- One a press, 3,000 a year: the rear half of a housing for 110 V switchgear, in an oily workshop.
- Datum: middle of its back; x right, y up, z forward; mm.
- Behind: a steel bracket, 34 wide, with 4.5 holes at (9, 30) and (−9, −29.5), and M4 earth studs at (−9, 30) and (9, −29.5), whose 7 mm nuts must seat on steel.
- Lid: 55 × 75, seam at z = 26. Its pilots at (±21, ±31) take 2.9 × 9.5 tapping screws from behind. Its side rebates, 48.2 long and 1.7 deep, reach x = ±26.4.
- Switch on (±17, −8.75), terminal on (−8.5, 16): undersides at z = 8, 2.9 screws, earth wires beneath.
- Fuse holder: 12 mm thread at (11, 16), through the back.
- Cable grommets on the seam, at x = ±7 below and 0 above: 11 round, flats 10 apart, grooves 2.2.
- Load: 100 N on the switch, 8.75 off its screws.

Live parts need an insulating shell that resists fire, and 3,000 a year repay a mould. The box is therefore injection-moulded in ABS V0, with 1° of draft. Its 2 mm walls fit the grommets' 2.2 mm grooves.

- **Cable holes:** they are split at the seam. Closed holes would need slides in the mould, and each cable would have to be threaded through. Flats keep the grommets from turning.
- **Lid screws:** they sit in corner wells 24 mm deep. Only 2 mm of plastic lies under each head, so a 9.5 mm screw still reaches 7.5 mm into the lid.
- **Bosses:** three of them lift switch and terminal 6 mm off the floor, which leaves room for the earth wires. Pushes bend the switch's two bosses: 50 N × 8.75 mm / 18.5 mm³ = 24 MPa, to be tested.
- **Earth studs:** 10 mm holes let their nuts clamp on the steel bracket, as plastic would creep and loosen them.
- **Tongues:** two lips, 0.8 mm thick and 1.5 mm high, locate the lid with 0.1 mm of play.

CAD program (CadQuery, mm):

```python
"""Switch box."""

import math
import cadquery as cq

M4_HOLE = 4.5
TAPPING_PILOT, TAPPING_HOLE = 2.4, 3.2  # for tapping screws 2.9
BOX_W, BOX_H, BOX_DEPTH, BOX_R = 55, 75, 26, 1.5
WALL = 2
DRAFT = 1
HOLE_FLOOR = 1.5
WALL_FILLET, ROOT_FILLET, LIP_FILLET = 1, 0.6, 0.4  # between walls, under bosses, and on the lips
BUTTON_YS = (0, -17.5)
LID_SCREW_PITCH = (42, 62)
LID_SCREW_Z = 24
BOX_BOSS_D = 6
BOSS_H = 8
EARTH_HOLE = 10
WELL_W, WELL_R, WELL_SHIFT, PILLAR_W, PILLAR_R = 8, 1.5, 0.6, 8.7, 2.3
TONGUE = (0.8, 48, 1.5)
BOX_SCREWS = ((9, 30), (-9, -29.5))
EARTH_STUDS = [(-x, y) for x, y in reversed(BOX_SCREWS)]  # one for the mains cord's earth core, one for the coil's
SWITCH_Y = sum(BUTTON_YS) / 2
SWITCH_SCREW_PITCH = 34
TERMINAL_AT = (-8.5, 16)
FUSE_AT = (11, 16)
FUSE_HOLE = 12.5
BOX_BOSSES = ((SWITCH_SCREW_PITCH / 2, SWITCH_Y), (-SWITCH_SCREW_PITCH / 2, SWITCH_Y), TERMINAL_AT)
GROMMET_X = 7
GROMMET_D = 11
GROMMET_FLATS = 10
RIGHT = (1, 0, 0)
UP = (0, 0, 1)
DOWN = (0, 0, -1)


def drill(d, points, depth):
    return cq.Workplane("XY").pushPoints(points).circle(d / 2).extrude(depth)


def drafted_boss(d, origin, way, length):
    tip = d / 2 - length * math.tan(math.radians(DRAFT))
    return cq.Workplane(obj=cq.Solid.makeCone(d / 2, tip, length, cq.Vector(*origin), cq.Vector(*way)))


def cored_hole(d, origin, depth):
    """A blind hole of a moulding, left by a drafted pin with a rounded tip."""
    return drafted_boss(d, origin, DOWN, depth).faces("<Z").edges().fillet(ROOT_FILLET)


def grommet_waist():
    return (
        cq.Workplane("XZ")
        .circle(GROMMET_D / 2)
        .extrude(2 * WALL, both=True)
        .intersect(cq.Workplane("XZ").box(GROMMET_D + 1, GROMMET_FLATS, 4 * WALL))
    )


def cable_holes(z):
    """Half of each lies in the box, and half in its lid. Their flats keep the grommets from turning."""
    entries = ((-GROMMET_X, -BOX_H / 2), (GROMMET_X, -BOX_H / 2), (0, BOX_H / 2))
    return [grommet_waist().translate((x, y, z)) for x, y in entries]


def box_room():
    """The inside of the box at its seam, with a screw pillar in each corner."""
    room_w, room_h = BOX_W - 2 * WALL, BOX_H - 2 * WALL
    x, y = room_w / 2 - PILLAR_W + 0.1, room_h / 2 - PILLAR_W + 0.1
    pillar_corners = cq.selectors.BoxSelector((-x, -y, -1), (x, y, 1))
    return (
        cq.Sketch()
        .rect(room_w, room_h)
        .rarray(room_w, room_h, 2, 2)
        .rect(2 * PILLAR_W, 2 * PILLAR_W, mode="s")
        .reset()
        .vertices(-pillar_corners)
        .fillet(WELL_R)
        .reset()
        .vertices(pillar_corners)
        .fillet(PILLAR_R)
        .reset()
    )


def lid_screw_wells():
    """The lid's screws go in from the back, through the box's pillars."""
    section = cq.Sketch().rect(WELL_W, WELL_W).vertices().fillet(WELL_R).reset()
    return (
        cq.Workplane("XY")
        .rarray(*(pitch + 2 * WELL_SHIFT for pitch in LID_SCREW_PITCH), 2, 2)
        .placeSketch(section)
        .extrude(LID_SCREW_Z, taper=DRAFT)
        .faces(">Z")
        .edges()
        .fillet(ROOT_FILLET)
    )


def tongues():
    """Two lips on the seam that locate the lid."""
    width, length, height = TONGUE
    inner, outer = BOX_W / 2 - WALL, BOX_W / 2 - WALL + width
    return (
        cq.Workplane("XZ", origin=(0, 0, BOX_DEPTH))
        .moveTo(inner, -0.5)
        .lineTo(outer + 0.8, -0.5)
        .lineTo(outer + 0.8, 0)
        .lineTo(outer + LIP_FILLET, 0)
        .tangentArcPoint((outer, LIP_FILLET), relative=False)
        .lineTo(outer, height - LIP_FILLET)
        .tangentArcPoint((outer - LIP_FILLET, height), relative=False)
        .lineTo(inner, height)
        .close()
        .extrude(length / 2, both=True)
        .mirror("YZ", union=True)
    )


seam = cq.Plane(origin=(0, 0, BOX_DEPTH), xDir=RIGHT, normal=DOWN)
outline = cq.Sketch().rect(BOX_W, BOX_H).vertices().fillet(BOX_R).reset()
room = (
    cq.Workplane(seam)
    .placeSketch(box_room())
    .extrude(BOX_DEPTH - WALL, taper=DRAFT)
    .faces("<Z")
    .edges()
    .fillet(WALL_FILLET)
)
part = cq.Workplane(seam).placeSketch(outline).extrude(BOX_DEPTH, taper=DRAFT).cut(room)

for x, y in BOX_BOSSES:
    part = part.union(drafted_boss(BOX_BOSS_D, (x, y, WALL), UP, BOSS_H - WALL))
part = (
    part.edges("%CIRCLE")
    .filter(lambda e: abs(e.Center().z - WALL) < 1e-3 and abs(e.radius() - BOX_BOSS_D / 2) < 1e-3)
    .fillet(ROOT_FILLET)
)

part = part.cut(lid_screw_wells())
part = part.cut(cq.Workplane("XY").rarray(*LID_SCREW_PITCH, 2, 2).circle(TAPPING_HOLE / 2).extrude(BOX_DEPTH + 1))
part = part.union(tongues())
for x, y in BOX_BOSSES:
    part = part.cut(cored_hole(TAPPING_PILOT, (x, y, BOSS_H), BOSS_H - HOLE_FLOOR))
part = (
    part.cut(drill(M4_HOLE, BOX_SCREWS, WALL))
    .cut(drill(EARTH_HOLE, EARTH_STUDS, WALL + 1))
    .cut(drill(FUSE_HOLE, [FUSE_AT], WALL))
)
for hole in cable_holes(BOX_DEPTH):
    part = part.cut(hole)

result = part
```
